This wall closes the cargo side of a pod above a track, and its lower part keeps cargo off the track. 500 a year, outdoors.

Zero is the gate bolt's axis lengthwise and the pod's floor in height. The nose panels' back runs up at −136 to height 46, then slopes to −103 at 183. The lid's rim is at 184, the next wall starts at 829, and the wall must end above −225, where the frame's cross member passes under it.

M6 threads: at −57, 366 and 789, height 172; at −87, 366 and 789, heights 32 and −14; at 327, heights −53.5 and −173.5. Rails back the wall from −3 rearward, at heights −218 to −198; the floor's lip ends at −24.

A keeper for the gate bolt is welded on at height −54. The 10 mm bolt is fitted through the wall there, and a rope's M6 screw passes at 44. The gate pushes with 620 N lengthwise; cargo leans with 620 N over 300 mm.

The lower part is the loaded one. Between the floor's lip and the rails it spans 174 mm. Cargo leaning on it gives 620 × 174 / 8 = 13.5 Nm over a 300 mm strip, which in 2 mm sheet is 67 MPa. 5052-H32 yields near 190 MPa, so 2 mm is enough, and aluminium keeps a panel of this size light.

It is laser cut and stays flat. The sheet is 963 mm long and 403 mm high. Its front edge follows the nose, its top stops 1 mm below the lid's rim, and its rear leaves a 2 mm seam. It hangs to −220, so it covers the rails. The lower front corner has an 80 mm radius.

Eleven 7 mm holes take the panel's M6 bolts. An 11 mm hole lets the gate bolt in, and a further 7 mm hole takes the rope's screw. The gate's push runs lengthwise, in the plane of the sheet, where it is stiff.

The part in build123d (millimetres):

```python
"""Inner front wall. y runs rearward from a point 688 mm behind the gate bolt's axis, z upward from the pod's floor."""

from math import radians, tan
from build123d import *

SHEET = 1.5
PLATE = 2
CLEAR = {5: 5.5, 6: 7, 8: 9, 10: 11, 12: 13, 20: 20.5, 22: 22.5, 40: 40.5}
NUT_HEAD = 0.5
WHEEL_PITCH = 198
BOGIE_Y = [15 + k * 2 * WHEEL_PITCH for k in (-1, 0, 1)]
CROSS, CROSS_Z = (60, 80, 2.5), 255
CROSS_Y = (BOGIE_Y[0], BOGIE_Y[2])
FRAME_TOP = CROSS_Z + CROSS[1] / 2
POST_BOLTS = (20, 60)
GATE_Y = (-688, 785)
GATE_Z = 318
LATCH_Z = 148
STAY_BACK = 44
POD_Z = 520
ARM_TOP = POD_Z - SHEET - NUT_HEAD
SEAMS = (140, 420)
SEAM_GAP = 1
APRON = -220
WALL_TOP = 183
TOP_ROW, MID_ROW, FOOT_ROW, LOW_ROW = 172, 32, 11, -14
FRONT_BOLTS = (-745, -322, 101)
MID_LID_BOLTS = (165, 385)
REAR_BOLTS = (460, 795)
NOSE_BOLT = -775
TOP_SPOTS = [[(y, TOP_ROW) for y in row] for row in (FRONT_BOLTS, MID_LID_BOLTS, REAR_BOLTS)]
LOW_SPOTS = [[(y, LOW_ROW) for y in row] for row in ((NOSE_BOLT, *FRONT_BOLTS[1:]), (232, 360), REAR_BOLTS)]
MID_SPOTS = [[(y, MID_ROW) for y in (NOSE_BOLT, *FRONT_BOLTS[1:])], [(MID_LID_BOLTS[0], FOOT_ROW), (392, FOOT_ROW)], [(REAR_BOLTS[1], FOOT_ROW)]]
WALL_SPOTS = [a + b + c for a, b, c in zip(TOP_SPOTS, MID_SPOTS, LOW_SPOTS)]
POST_Z = (FRAME_TOP + ARM_TOP) / 2
POST_SPOTS = [[(y + POST_BOLTS[0], POST_Z - POD_Z + k * POST_BOLTS[1]) for k in (-1, 1)] for y in CROSS_Y]
INNER_SPOTS = [WALL_SPOTS[0] + POST_SPOTS[0], WALL_SPOTS[1], WALL_SPOTS[2] + POST_SPOTS[1]]
NOSE_Y = -819.5
KNEE = 46
NOSE_SLOPE = 13.5
FLAP = 4
NOSE_FACE = NOSE_Y - NUT_HEAD - FLAP
NOSE_RUN = (WALL_TOP - KNEE) * tan(radians(NOSE_SLOPE))
SIDE = Plane.YZ


def outline(plane, corners):
    """A polygon; a third number rounds that corner."""
    with BuildSketch(plane) as sketch:
        flat = [c[:2] for c in corners]
        clockwise = sum(a[0] * b[1] - a[1] * b[0] for a, b in zip(flat, flat[1:] + flat[:1])) < 0
        Polygon(*(flat[::-1] if clockwise else flat), align=None)
        for corner in corners:
            if len(corner) > 2 and corner[2]:
                fillet(sketch.vertices().sort_by_distance((*corner[:2], 0))[0], corner[2])
    return sketch.sketch


def discs(plane, d, spots=((0, 0),)):
    with BuildSketch(plane) as sketch:
        with Locations(*spots):
            Circle(d / 2)
    return sketch.sketch


CUT = Mode.SUBTRACT


def wall(corners, spots, *openings):
    with BuildPart() as p:
        extrude(outline(SIDE, corners), PLATE / 2, both=True)
        for opening in (discs(SIDE, CLEAR[6], spots), *openings):
            extrude(opening, SHEET, both=True, mode=CUT)
    return p.part


def front_wall_corners(low, radius):
    seam = SEAMS[0] - SEAM_GAP
    return [(NOSE_FACE, low, radius), (seam, low, 2), (seam, WALL_TOP), (NOSE_FACE + NOSE_RUN, WALL_TOP), (NOSE_FACE, KNEE)]


def latch_holes(y, inward):
    z = GATE_Z + LATCH_Z - POD_Z
    return discs(SIDE, CLEAR[10], [(y, z)]), discs(SIDE, CLEAR[6], [(y + inward * STAY_BACK, z)])


def make_inner_front_wall(*openings):
    return wall(front_wall_corners(APRON, 80), INNER_SPOTS[0], *latch_holes(GATE_Y[0], 1), *openings)


result = make_inner_front_wall()
```
